- Job: the lid over the keypad and display of a robotic mower. It springs open when the stop button is pressed.
- Datum: the chassis's flat top is height 0, the hinge axis y 0, the centre line x 0; y runs rearward.
- Hinge: two 4 mm pins, 8 high, reaching from x 56.5 to 76.5 on each side; their lugs end at x 72.3. Opens 92°.
- Outline: follows a pedestal 152 wide in front, 8 ahead of the hinge, and about 165 at its widest. A fixed cover, domed at R1500, continues it from y 156, where its top is 33 high.
- Oval: the stop button is the rear end of an oval 114 wide and 152 long, centred at y 130. The hatch carries its line on.
- Latch: a hook 16 wide, its underside 21.5 high and its tip at y 153.6, facing forward. It draws back 2.2.
- Button arms and their pin stand at y 149 to 157, within x ±23, up to 12 high.
- Spring: 9 across, at y 142, 29 long when shut, about 8 N.
- A 6 × 5 magnet sits at x 32, y 144, close to the chassis top.
- Sun, rain; 40,000 a year.

The hatch is seen, lies in the sun and has to match the cover behind it, so it is moulded in ASA with an even 2.8 mm wall and the same R1500 dome. Only under the oval's groove, 2 mm wide and 1 mm deep, is the wall down to 1.8 mm.

- The side walls carry the hinge themselves: 4.2 mm holes run through them, so the pins go in from outside.
- The front wall ends 13 mm above the chassis. Its heel can then swing down past the hinge as the hatch opens.
- The rear wall has a window about 18 mm wide for the hook. Below it the wall is cut away to 15 mm height over the button's arms, which leaves a bar that the hook holds.
- The rest of the edge stands 3.5 mm clear. Two feet, 9.4 mm thick, reach the chassis top and take a hand's weight. The magnet goes into the end of one.
- A flat and a short cone under the dome centre the spring. The cone stands 0.6 mm back, since it swings in on an arc.

Side cores form the pin holes and the window.

CAD program (FreeCAD, mm):

```python
"""Display hatch, drawn where it sits in the mower: the chassis's flat top is z 217, and the hinge axis y -134, z 225."""

import math
import FreeCAD as App
import Part
from FreeCAD import Vector

DRAFT = 1
RIB_DRAFT = 0.6
WALL_DRAFT = 1.5
THIN_CORNER_R = 1.4
CONSOLE_PLAN = ((76, -142, 4), (85, -40, 500), (76, 42, 70), (0, 92, 70))  # corners (x, y, radius)
CONSOLE_INNER_PLAN = ((*CONSOLE_PLAN[0][:2], 5.2), *CONSOLE_PLAN[1:])  # its front corners are rounder inside
CONSOLE_Z, CONSOLE_TOP, CONSOLE_APEX, CONSOLE_R, CONSOLE_WALL = 217, 250, 50, 1500, 2.8
HATCH_END, HATCH_RIM, HATCH_PIVOT, HATCH_FOOT = 22, 220.5, (-134, 225), (32, 10)
OVAL_Y, OVAL_A, OVAL_B = -4, 57, 76
BUTTON_RIM = 238.5
BUTTON_PIVOT = (21.5, 223)
BUTTON_ARM_X = 15.5
HOOK_W = 16
HATCH_SPRING_Y = 8
SPRING_SEAT_Z = 246
SMALL_MAGNET = (6, 5)
HATCH_PIN = (4, 20)
SIDES = (1, -1)


def tan(degrees):
    return math.tan(math.radians(degrees))


def polar(r, degrees):
    return r * math.cos(math.radians(degrees)), r * math.sin(math.radians(degrees))


def both(*points):
    """Each point, and its twin on the right side."""
    return [(side * p[0], *p[1:]) for p in points for side in SIDES]


def peg(d, z0, z1, draft=DRAFT, at=(0, 0)):
    """A round boss or core pin of diameter d at z0, which narrows by its draft toward z1."""
    r0, r1 = d / 2, d / 2 - abs(z1 - z0) * tan(draft)
    if z1 > z0:
        return Part.makeCone(r0, r1, z1 - z0, Vector(*at, z0))
    return Part.makeCone(r1, r0, z0 - z1, Vector(*at, z1))


def outline(points, z, grow=0):
    """A closed line round corners (x, y, radius) that run anticlockwise, grown by so much."""
    places, runs = [Vector(p[0], p[1], z) for p in points], []
    for k, here in enumerate(places):
        a = (here - places[k - 1]).normalize()
        b = (places[(k + 1) % len(places)] - here).normalize()
        turn = math.atan2(a.cross(b).z, a.dot(b))
        out = Vector(a.y + b.y, -a.x - b.x, 0).normalize()
        corner = here + out * (grow / math.cos(turn / 2))
        r = points[k][2] + grow if points[k][2] else 0
        reach, sink = r * math.tan(turn / 2), r / math.cos(turn / 2) - r
        runs.append((corner - a * reach, corner - out * sink, corner + b * reach) if r else (corner,))
    edges = []
    for run, after in zip(runs, runs[1:] + runs[:1]):
        if len(run) > 1:
            edges.append(Part.Arc(*run).toShape())
        edges.append(Part.LineSegment(run[-1], after[0]).toShape())
    return Part.Wire(edges)


def mirrored(half):
    return [*half, *((-x, y, r) for x, y, r in half[::-1] if x)]


def tapered(points, z0, z1, grow=0, draft=DRAFT):
    """A body on such an outline at z0, which narrows by its draft toward z1."""
    return Part.makeLoft([outline(points, z0, grow), outline(points, z1, grow - abs(z1 - z0) * tan(draft))], True, True)


def pad(w, l, z0, z1, r=0, draft=DRAFT, at=(0, 0)):
    body = tapered([(x * w / 2, y * l / 2, r) for x, y in ((1, -1), (1, 1), (-1, 1), (-1, -1))], z0, z1, 0, draft)
    return body.translated(Vector(*at, 0))


def across(points, x0, x1):
    """A side view (y, z) drawn out from x0 to x1."""
    corners = [Vector(x0, y, z) for y, z in points]
    return Part.Face(Part.makePolygon(corners + corners[:1])).extrude(Vector(x1 - x0, 0, 0))


def under_console(depth):
    """The console's domed top as a solid, so much under its outer face."""
    r = CONSOLE_R - depth
    start, middle, end = [Vector(x, 0, z) for z, x in (polar(r, a) for a in (-5, 0, 5))]
    drop = Vector(0, 0, -90)
    arc = Part.Arc(start, middle, end).toShape()
    side = Part.Face(Part.Wire([arc, *Part.makePolygon([end, end + drop, start + drop, start]).Edges]))
    dome = side.revolve(Vector(0, 0, 0), Vector(1, 0, 0), 14)
    dome.rotate(Vector(0, 0, 0), Vector(1, 0, 0), -4)
    dome.translate(Vector(0, CONSOLE_APEX, CONSOLE_TOP - CONSOLE_R))
    return dome


def console_form(depth, y1, plan=CONSOLE_PLAN):
    """The console in front of a cut across it, so much under its outer face."""
    keep = across([(-200, 190), (y1, 190), (y1 - 70 * tan(DRAFT), 260), (-200, 260)], -120, 120)
    body = tapered(mirrored(plan), 200, 258, 17 * tan(WALL_DRAFT) - depth, WALL_DRAFT)
    return body.common(keep).common(under_console(depth)).Solids[0]


def console_room(y1):
    """The inside of the display hatch, with a radius in each corner."""
    room = console_form(CONSOLE_WALL, y1, CONSOLE_INNER_PLAN)
    room = room.makeFillet(2 * THIN_CORNER_R, [e for e in room.Edges if e.CenterOfMass.y > y1 - 2 and 210 < e.CenterOfMass.z < 235])
    top = max(room.Faces, key=lambda face: face.CenterOfMass.z)
    return room.makeFillet(THIN_CORNER_R, top.Edges)


def ellipse(grow, z0, z1):
    """A body on the console's oval, grown by so much."""
    oval = Part.Ellipse(Vector(0, OVAL_Y + OVAL_B + grow, z0), Vector(-OVAL_A - grow, OVAL_Y, z0), Vector(0, OVAL_Y, z0))
    return Part.Face(Part.Wire([oval.toShape()])).extrude(Vector(0, 0, z1 - z0))


def below_hatch():
    """What lies under the display hatch's edge, which is cut back round its pins and over the stop button's pivot."""
    y, z = HATCH_PIVOT
    edge = across([(-400, z + 5), (y - 4.5, z + 5), (y - 4.2, z - 1.5),
                   (y - 2, HATCH_RIM), (400, HATCH_RIM), (400, 100), (-400, 100)], -400, 400)
    return edge.fuse(pad(2 * (BUTTON_ARM_X + 10), 200, HATCH_RIM - 1, BUTTON_PIVOT[1] + 9, 0, 3, (0, HATCH_END + 94)))


def hook_window():
    window = pad(HOOK_W + 4, 9.4, -90, 5, 0, 0.5)
    window.rotate(Vector(0, 0, 0), Vector(1, 0, 0), 90)
    window.translate(Vector(0, HATCH_END, BUTTON_RIM + 3.4))
    return window


def spring_seat(y):
    """A flat and a cone under the console's top, for the upper end of a spring; the cone stands back a little, since it swings."""
    return [peg(10.2, SPRING_SEAT_Z + 2, SPRING_SEAT_Z, 5, (0, y)), peg(4.4, SPRING_SEAT_Z, SPRING_SEAT_Z - 4.5, 10, (0, y + 0.6))]


def magnet_seat(z, at, top):
    """The cores of a tube that takes a small magnet in its lower end."""
    d, h = SMALL_MAGNET
    return [peg(d + 0.2, z, z + h, RIB_DRAFT, at), peg(d - 0.6, z, top, 0.5, at)]


hatch = console_form(0, HATCH_END)
hatch = hatch.cut([console_room(HATCH_END - CONSOLE_WALL), below_hatch()])
hatch = hatch.cut(ellipse(1, 230, 260).cut(ellipse(-1, 229, 261)).cut(under_console(1)))  # the oval's groove
hatch = hatch.fuse([*(peg(9.4, CONSOLE_TOP - 2.4, CONSOLE_Z, 0.5, at) for at in both(HATCH_FOOT)),
                    *spring_seat(HATCH_SPRING_Y)]).removeSplitter()
pin_hole = Part.makeCylinder((HATCH_PIN[0] + 0.2) / 2, 180, Vector(-90, *HATCH_PIVOT), Vector(1, 0, 0))
hatch = hatch.cut([*(core for at in both(HATCH_FOOT) for core in magnet_seat(CONSOLE_Z, at, CONSOLE_TOP - 4)),
                   pin_hole, hook_window()])

result = hatch
Part.show(result)
```
